Between two driven axles of a small crawler sits an idler that passes the drive on and keeps both axles turning the same way. This note covers the gear alone.

It meshes with a 40-tooth gear on each side, module 1, 20 degrees, 5.4 mm wide, at 42.5 mm from its own axis. All three axes lie in one line. It turns on a bronze bush, 11.04 mm outside and 6.6 long, which is pressed into it and runs on a fixed pin. The greased pocket is 7 mm deep and leaves a radius of 24.1 mm round the axis.

At peak, 3 N m on a neighbouring gear has to pass through, at about 53 rpm on the idler, with shocks when a wheel catches. Quantity: 600 a year.

The centre distance fixes the tooth count: 2 x 42.5 - 40 = 45 teeth of module 1. The tips then reach a radius of 23.5 mm, 0.6 inside the pocket.

At peak each mesh carries 3 N m / 20 mm = 150 N. On a 5.4 mm face that gives a root stress of about 150 / (5.4 x 1 x 0.4) = 70 MPa. The reserve is for shocks and for wear, since every tooth is loaded on both flanks. So I use 42CrMo4, turned, hobbed and hardened, with the bore ground afterwards to run true.

The face matches its neighbours at 5.4 mm. Each tooth is 0.07 mm thin, which gives the meshes play for grease and centre errors. The bore is 11 mm for a press of 0.04 on the bush, with a lead-in at one end. The web stays solid, because thinning so small a gear would add a cut and save little.

The model, in FreeCAD:

```python
"""Idler gear."""

from math import acos, cos, pi, radians, sin, tan

import FreeCAD as App
import Part
from FreeCAD import Vector

LEAD_IN = 0.4
MODULE = 1
IDLER_TEETH = 45
GEAR_W = 5.4
BACKLASH = 0.07
IDLER_BUSH = (11, 6.6)


def seat(d, depth, top, lead=LEAD_IN):
    """A fitting bore with its lead-in."""
    bore = Part.makeCylinder(d / 2, depth, Vector(0, 0, top - depth))
    return bore.fuse(Part.makeCone(d / 2, d / 2 + lead, lead, Vector(0, 0, top - lead)))


def polar(radius, angle):
    return Vector(radius * cos(angle), radius * sin(angle), 0)


def flank_angle(module, teeth, radius):
    """Half the angle that an involute tooth of 20 degrees takes up at this radius."""
    pitch, pressure = module * teeth / 2, radians(20)
    here = acos(min(pitch * cos(pressure) / radius, 1))
    return (pi / 2 - BACKLASH) * module / (2 * pitch) + tan(pressure) - pressure - (tan(here) - here)


def spur_outline(module, teeth):
    """A spur gear, one tooth on +x."""
    pitch = module * teeth / 2
    root, tip = pitch - 1.25 * module, pitch + module
    base = pitch * cos(radians(20))
    foot = base if base > root + 0.1 else root
    radii = (foot, (foot + tip) / 2, tip)
    angles = [flank_angle(module, teeth, radius) for radius in radii]
    edges = []
    for k in range(teeth):
        middle, following = 2 * pi * k / teeth, 2 * pi * (k + 1) / teeth
        rising = [polar(r, middle - a) for r, a in zip(radii, angles)]
        falling = [polar(r, middle + a) for r, a in zip(radii, angles)][::-1]
        gap = [polar(root, a) for a in (middle + angles[0], (middle + following) / 2, following - angles[0])]
        if foot > root:
            edges.append(Part.makeLine(polar(root, middle - angles[0]), rising[0]))
        for arc in (rising, (rising[-1], polar(tip, middle), falling[0]), falling):
            edges.append(Part.Arc(*arc).toShape())
        if foot > root:
            edges.append(Part.makeLine(falling[-1], gap[0]))
        edges.append(Part.Arc(*gap).toShape())
    return Part.Face(Part.Wire(edges))


gear = spur_outline(MODULE, IDLER_TEETH).extrude(Vector(0, 0, GEAR_W))
gear = gear.cut(seat(IDLER_BUSH[0], GEAR_W, GEAR_W))

result = gear
Part.show(result)
```
